This chassis and cover joins an indoor climbing robot's wheels to its suspension; ten a year. From a central datum (X along the axle, Z away from the wall) it carries a 46 x 52 mm suspension plate (top Z 1.5, screws (0, ±22), (±20, ±11.3)), a drive board (top Z 6.6, screws (±13.5, -9), (0, 15.5)), two cell trays (tops Z 1.8, screws (±27, ±8.5), 6 mm tabs reaching X ±53.3) with cells up to Z 10.6, and at X ±59.75 two removable wheel holders, whose 9 x 4 mm tenons rise 6.9 mm from shims topped at Z -1.5 and carry 2 N each. A 7.4 mm charging socket at (9.4, -15.7) and a switch lever at (-9.7, -16.2), sweeping 4 mm, topped at Z 5.6 and 4.5, face outward 29° off -Y; a fingertip must reach the central yoke, which stops on the shell at Z 18 with 5 N, and the wheels begin at X ±71.

Ten a year can't pay for a mould, so the shell is printed in PETG. It is a diamond-shaped tower over the suspension plate, with two arms that taper from 25.6 to 10 mm at their tips. The walls are 1.2 mm.

The top is cut flat so that it can lie on the printer's bed. The screw bosses then grow from the roof, 4.8 mm across with 1.8 mm pilots, and end at the heights of plate, trays and board.

Beyond X 52 the arms are solid. Each has a mortise of 9.4 x 4.4 mm there, and a side hole for a threaded insert, so that a set screw locks the tenon and lets it go again. A slot at X 52 takes each tray's tab, which saves screws at that end.

The roof's inner face lies at Z 18 as the yoke's stop, round a 19.5 mm opening for the finger. Two notches in the back flanks clear socket and lever by 0.5 mm; they run out to the rim, and the suspension plate closes them.

The model, in CadQuery:

```python
"""Shell."""

import math
import cadquery as cq

SIDES = (1, -1)
UP = (0, 0, 1)
WHEEL_D = 14
AXLE_Z = WHEEL_D / 2
TIP_X = 69.5
TIP_W = 10
HOLDER_L = 19.5
HOLDER_RISE = 5.8  # from the axle to the shim
SHIM_T = 1.5
TENON = (9, 4, 8.4)
TENON_PLAY = 0.2  # at each end; twice this on the set screw's side
MORTISE_H = 7.5
SET_SCREW_Z = 3  # over the shell's rim; it meets the tenon with shims of 1 to 3
HOLDER_X = TIP_X - HOLDER_L / 2
SHIM_Z = AXLE_Z + HOLDER_RISE
PAD_H = 1.5
RIM_Z = SHIM_Z + SHIM_T + PAD_H
SHELL_H = 19.2
SHOULDER_X = 23
SHOULDER_Y = 12.8
POINT_Y = 25.8
BACK_X = 23.5  # where the arch of each arm's back begins
BACK_R = 80
NOSE_R = 16  # the arch ends in this tighter arc, which runs down to the pad over the shim
EDGE_R = 5.5
POINT_R = 3
CROWN = 0.6  # cut off the top, so that it lies flat on the printer's bed
OPENING_D = 19.5
WALL = 1.2
ROOM_X = 52  # the arms are solid beyond it
BOSS_D = 4.8
PILOT_D = 1.8
PILOT_L = 6.2
INSERT_D = 3
LEAD_IN = 0.3
FLANK = math.degrees(math.atan2(POINT_Y - SHOULDER_Y, SHOULDER_X))  # of the tower, to the axle
ROOF_Z = RIM_Z + SHELL_H - WALL  # its inner face
SPRING_T = 2
SPRING_SEAT = 1.5  # depth of its rebate in the tower's rim
SPRING_PLAY = 0.3  # at each end of the rebate
SPRING_Z = RIM_Z + SPRING_SEAT - SPRING_T
SPRING_TOP = SPRING_Z + SPRING_T
SPRING_SCREWS = [(0, 22), (0, -22), *[(a * 20, b * 11.3) for a in SIDES for b in SIDES]]
SUSPENSION = [-0.3, 9.5]
YOKE_H = ROOF_Z + SUSPENSION[0] - SPRING_TOP
LUG_T = 1.6
TRAY_T = 1.2
TRAY_UP = 0.6  # underside, inside the rim
TRAY_SCREWS = [(27, side * 8.5) for side in SIDES]
TAB = (1.3, 6)  # the outer end's tab sits this deep and wide in a slot
TAB_PLAY = 0.3
BOARD_T = 1
BOARD_Z = SPRING_TOP + YOKE_H - LUG_T - SUSPENSION[1]  # its upper face is the outward stop
BOARD_SCREWS = [(13.5, -9), (-13.5, -9), (0, 15.5)]
CHARGE_SOCKET = (1, -1, 18.3, 0.5)  # in a back flank
SWITCH_AT = (-1, -1, 18.9, 0.5)  # its lever stands 2.2 out of the other back flank
PORT_PLAY = 0.5  # round both, in notches that the spring closes
SOCKET_Z = BOARD_Z - BOARD_T
USB_BODY = (5, 7.4, 2.35)  # USB Micro-B receptacle
SLIDE_SWITCH_MID = 1.85  # height of the body's middle above the board
SLIDE_SWITCH_LEVER_X = 2  # lever size along the travel
SLIDE_SWITCH_LEVER_Y = 1.5  # lever size across
SLIDE_SWITCH_TRAVEL = 2  # travel from one position to the next


def arm_half(x):
    """Half the shell's width at x along an arm."""
    return SHOULDER_Y + (TIP_W / 2 - SHOULDER_Y) * (x - SHOULDER_X) / (TIP_X - SHOULDER_X)


def from_below(z):
    return cq.Workplane(cq.Plane((0, 0, z), (1, 0, 0), (0, 0, -1)))


def in_corner(place, z):
    """A workplane in one of the tower's corners. Its X runs out through the flank."""
    sx, sy, out, along = place
    sin, cos = math.sin(math.radians(FLANK)), math.cos(math.radians(FLANK))
    normal, run = cq.Vector(sx * sin, sy * cos, 0), cq.Vector(sx * cos, -sy * sin, 0)
    return cq.Workplane(cq.Plane(normal * out + run * along + cq.Vector(0, 0, z), normal, UP))


def hull(inset, reach, below=0):
    """The shell's outer form, or the room inside it: tower and arms in plan, backs that arch down to round noses, rounded edges, a flat top."""
    top, arch, tip, run = SHELL_H + CROWN - inset, BACK_R - inset, TIP_X - inset, TIP_X + 5
    turn = math.asin((TIP_X - NOSE_R - BACK_X) / (BACK_R - NOSE_R))  # of the arch, where the nose begins
    nose_z = top - arch + (BACK_R - NOSE_R) * math.cos(turn)

    def on_arch(angle):
        return BACK_X + arch * math.sin(angle), top - arch * (1 - math.cos(angle))

    brow, mid_arch = on_arch(turn), on_arch(turn / 2)
    nose_turn = (turn + math.pi / 2) / 2
    mid_nose = (
        TIP_X - NOSE_R + (NOSE_R - inset) * math.sin(nose_turn),
        nose_z + (NOSE_R - inset) * math.cos(nose_turn),
    )

    flank = [(run, -TIP_W), (run, arm_half(run)), (SHOULDER_X, SHOULDER_Y)]
    plan = (
        cq.Workplane("XY", origin=(0, 0, -SHELL_H))
        .polyline([*flank, (0, POINT_Y), *[(-x, y) for x, y in reversed(flank)]])
        .close()
    )
    if inset:
        plan = plan.offset2D(-inset, "intersection")
    profile = (
        cq.Workplane("XZ")
        .moveTo(-tip, -SHELL_H)
        .lineTo(tip, -SHELL_H)
        .lineTo(tip, nose_z)
        .threePointArc(mid_nose, brow)
        .threePointArc(mid_arch, (BACK_X, top))
        .lineTo(-BACK_X, top)
        .threePointArc((-mid_arch[0], mid_arch[1]), (-brow[0], brow[1]))
        .threePointArc((-mid_nose[0], mid_nose[1]), (-tip, nose_z))
        .close()
        .extrude(2 * POINT_Y, both=True)
    )
    half = cq.Workplane("XY", origin=(0, 0, -below)).box(
        2 * reach, 2 * POINT_Y, SHELL_H - inset + below, centered=(True, False, False)
    )
    return (
        plan.extrude(3 * SHELL_H)
        .intersect(profile)
        .edges()
        .filter(lambda e: e.BoundingBox().zmin > -SHELL_H / 2 and e.BoundingBox().ymin > 0)
        .fillet(EDGE_R - inset)
        .intersect(half)
        .edges()
        .filter(lambda e: e.BoundingBox().xlen < 0.1 and abs(e.Center().x) < 0.1 and e.Center().y > SHOULDER_Y)
        .fillet(POINT_R - inset)
        .mirror("XZ", union=True)
    )


tray_screws = [(side * x, y) for x, y in TRAY_SCREWS for side in SIDES]
mortise = (TENON[0] + 2 * TENON_PLAY, TENON[1] + 2 * TENON_PLAY)
ports = (
    (CHARGE_SOCKET, USB_BODY[1], 0),
    (SWITCH_AT, SLIDE_SWITCH_LEVER_X + SLIDE_SWITCH_TRAVEL, SLIDE_SWITCH_MID - SLIDE_SWITCH_LEVER_Y / 2),
)
seats = (
    (SPRING_SCREWS, SPRING_SEAT),
    (tray_screws, TRAY_UP + TRAY_T),
    (BOARD_SCREWS, BOARD_Z - RIM_Z),
)
outside, hollow = hull(0, TIP_X), hull(WALL, ROOM_X, below=1)

for places, z in seats:  # screw bosses hang from the roof
    hollow = hollow.cut(
        cq.Workplane("XY", origin=(0, 0, z)).pushPoints(places).circle(BOSS_D / 2).extrude(SHELL_H)
    )
hollow = hollow.cut(
    cq.Workplane("XY", origin=(0, 0, TRAY_UP + TRAY_T))
    .pushPoints([(x, y + math.copysign(BOSS_D / 2, y)) for x, y in tray_screws])
    .rect(BOSS_D, BOSS_D)
    .extrude(SHELL_H)
)  # webs to the wall

pads = (
    cq.Workplane("XY")
    .pushPoints([(side * (TIP_X + ROOM_X) / 2, 0) for side in SIDES])
    .rect(TIP_X - ROOM_X, TIP_W)
    .extrude(-PAD_H)
)  # pads for the shims
rebate = cq.Workplane("XY").box(
    2 * (SHOULDER_X + SPRING_PLAY), 2 * POINT_Y, SPRING_SEAT, centered=(True, True, False)
)  # rebate for the spring
slots = (
    cq.Workplane("XY", origin=(0, 0, TRAY_UP + TRAY_T / 2))
    .pushPoints([(side * ROOM_X, 0) for side in SIDES])
    .box(2 * (TAB[0] + TAB_PLAY), TAB[1] + 2 * TAB_PLAY, TRAY_T + 2 * TAB_PLAY)
)  # slots for the trays' tabs
opening = cq.Workplane("XY", origin=(0, 0, SHELL_H)).circle(OPENING_D / 2).extrude(-2 * WALL)
shell = outside.cut(hollow).union(pads).cut(rebate).cut(slots).cut(opening)

for places, z in seats:
    shell = (
        shell.copyWorkplane(from_below(z))
        .pushPoints([(x, -y) for x, y in places])
        .cskHole(PILOT_D, PILOT_D + 2 * LEAD_IN, 90, PILOT_L)
    )

mortises = (
    cq.Workplane("XY", origin=(0, 0, -PAD_H))
    .pushPoints([(side * HOLDER_X, -TENON_PLAY) for side in SIDES])
    .rect(*mortise)
    .extrude(MORTISE_H)
)  # mortises for the holders' tenons
inserts = (
    cq.Workplane("XZ", origin=(0, -TENON[1] / 2, 0))
    .pushPoints([(side * HOLDER_X, SET_SCREW_Z) for side in SIDES])
    .circle(INSERT_D / 2)
    .extrude(TIP_W)
)
shell = shell.cut(mortises).cut(inserts)

for place, width, drop in ports:  # notches for the charging socket and the switch's lever
    shell = shell.cut(
        in_corner(place, SOCKET_Z - RIM_Z - drop + PORT_PLAY)
        .center(TIP_W / 2, 0)
        .rect(TIP_W, width + 2 * PORT_PLAY)
        .extrude(-SHELL_H)
    )

result = shell
```
